Standing in the upright socket of a boiling flask, this piece carries solvent vapour up, through a right angle and sideways into an identical piece permanently joined to it; 2,000 are needed a year. From the centre of the socket's mouth, the ISO 383 NS 29/32 taper runs from 29.2 mm across to 26.0 mm at 32 mm down, with 10 mm free below; a joint clip grips a 24 to 27 mm stem just above the mouth; and the other piece meets this one 132.5 mm to the side, on a level axis 42 mm up, with a ring 24 mm outside and 20 mm inside. It must shed condensate clear of the taper, weigh at most 80 g, and bear full vacuum, 250 °C, sudden changes of 100 K and 2.8 N m of bending in its upright part, while the maker's taper grinder swings only 300 mm.

Sudden changes of 100 K call for a glass that expands little, so this is borosilicate glass 3.3. The cone is tooled on a glass lathe, the span tube sealed on and the bend blown by hand. After annealing, the taper is ground; the piece then swings 266 mm.

The leg is 26 mm outside with a 2.8 mm wall: 2,800 N mm / 1,072 mm³ = 2.6 MPa. The bend's flattening raises that to an estimated 6.8 to 7.2 MPa, depending on the load's direction. The glass's design limit is 7 MPa, so the higher figure narrowly misses it and the piece needs a load test. Carrying the heavy tube on to the seam would add 19 g to a 70 g piece and break the weight limit, so the tube eases to 24 × 2 mm through the bend.

A 29 mm bend radius above 13 mm of shoulder and leg puts the span axis at 42 mm. The shoulder's root has a 6 mm radius, because the moment enters the cone there. The tip, 23.5 mm across and 8 mm long, clears the socket by 1.25 mm a side, so drops miss the taper.

CAD program (CadQuery, mm):

```python
"""Bridge half. Drip tip, cone, leg, bend and half the span; the origin is the middle of the tip's rim."""

import math

import cadquery as cq

SPACING = 265  # between the axes of the cones
SPAN_Z = 82  # axis of the span over the tips
TUBE_D = 24
WALL = 2
SEAM_X = SPACING / 2  # from a cone's axis to the butt seam, in straight tube far from the ground faces
LEG_D = 26
LEG_WALL = 2.8  # heavy wall, for the moment in the bend
BEND_R = 29
LEG_TOP = SPAN_Z - BEND_R
CONE_D = 29.2
CONE_L = 32
TAPER = 1 / 10  # on the diameter
CONE_SMALL_D = CONE_D - TAPER * CONE_L
CONE_WALL = 2.2
TIP_D = 23.5
TIP_L = 8
TIP_WALL = 1.8
RIM_R = 0.5  # fire-polished
LEAD_IN = 1  # height of the step from the tip up to the ground face
TIP_BLEND_R = 1
CONE_TOP = TIP_L + CONE_L
SHOULDER_H = 2
SHOULDER_R = 6  # wide root, where the leg's moment enters the cone
BLEND_R = 2  # in the bore
BORE_RAMP = 2  # the bore eases over this length beside a step


def cone_outside(stock=0):
    """Corners (r, z, radius) from tip to bend; stock is left on the ground face."""
    return [
        (TIP_D / 2, 0, RIM_R),
        (TIP_D / 2, TIP_L - LEAD_IN, TIP_BLEND_R),
        (CONE_SMALL_D / 2 + stock, TIP_L, 0),
        (CONE_D / 2 + stock, CONE_TOP, 0),
        (LEG_D / 2, CONE_TOP + SHOULDER_H, SHOULDER_R),
        (LEG_D / 2, LEG_TOP, 0),
    ]


def cone_bore():
    """Corners (r, z, radius) from tip to bend; the bore follows the outside and drains."""
    return [
        (TIP_D / 2 - TIP_WALL, 0, RIM_R),
        (TIP_D / 2 - TIP_WALL, TIP_L - BORE_RAMP, BLEND_R),
        (CONE_SMALL_D / 2 - CONE_WALL, TIP_L + BORE_RAMP, BLEND_R),
        (CONE_D / 2 - CONE_WALL, CONE_TOP - BORE_RAMP, BLEND_R),
        (LEG_D / 2 - LEG_WALL, CONE_TOP + SHOULDER_H, BLEND_R),  # full wall behind the shoulder's root
        (LEG_D / 2 - LEG_WALL, LEG_TOP, 0),
    ]


corners = cone_outside() + cone_bore()[::-1]
bend_start = cq.Plane(origin=(0, 0, LEG_TOP), xDir=(1, 0, 0), normal=(0, 0, 1))
bend_end = cq.Plane(origin=(BEND_R, 0, SPAN_Z), xDir=(0, 0, -1), normal=(1, 0, 0))

# Tip, cone and leg
section = cq.Sketch().polygon([(r, z) for r, z, _ in corners + corners[:1]])
for r, z, radius in corners:
    if radius:
        section = section.vertices(cq.NearestToPointSelector((r, z, 0))).fillet(radius).reset()
half = cq.Workplane("XZ").placeSketch(section).revolve(360, (0, 0, 0), (0, 1, 0))

# Bend
centre_line = (
    cq.Workplane("XZ")
    .moveTo(0, LEG_TOP)
    .threePointArc(
        (BEND_R * (1 - math.cos(math.pi / 4)), LEG_TOP + BEND_R * math.sin(math.pi / 4)),
        (BEND_R, SPAN_Z),
    )
)
bend = (
    cq.Workplane(bend_start)
    .circle(LEG_D / 2)
    .copyWorkplane(cq.Workplane(bend_end))
    .circle(TUBE_D / 2)
    .sweep(centre_line, multisection=True)
)
bend_bore = (
    cq.Workplane(bend_start)
    .circle(LEG_D / 2 - LEG_WALL)
    .copyWorkplane(cq.Workplane(bend_end))
    .circle(TUBE_D / 2 - WALL)
    .sweep(centre_line, multisection=True)
)
half = half.union(bend).cut(bend_bore)

# Span
span = (
    cq.Workplane(bend_end)
    .circle(TUBE_D / 2)
    .circle(TUBE_D / 2 - WALL)
    .extrude(SEAM_X - BEND_R)
)

result = half.union(span)
```
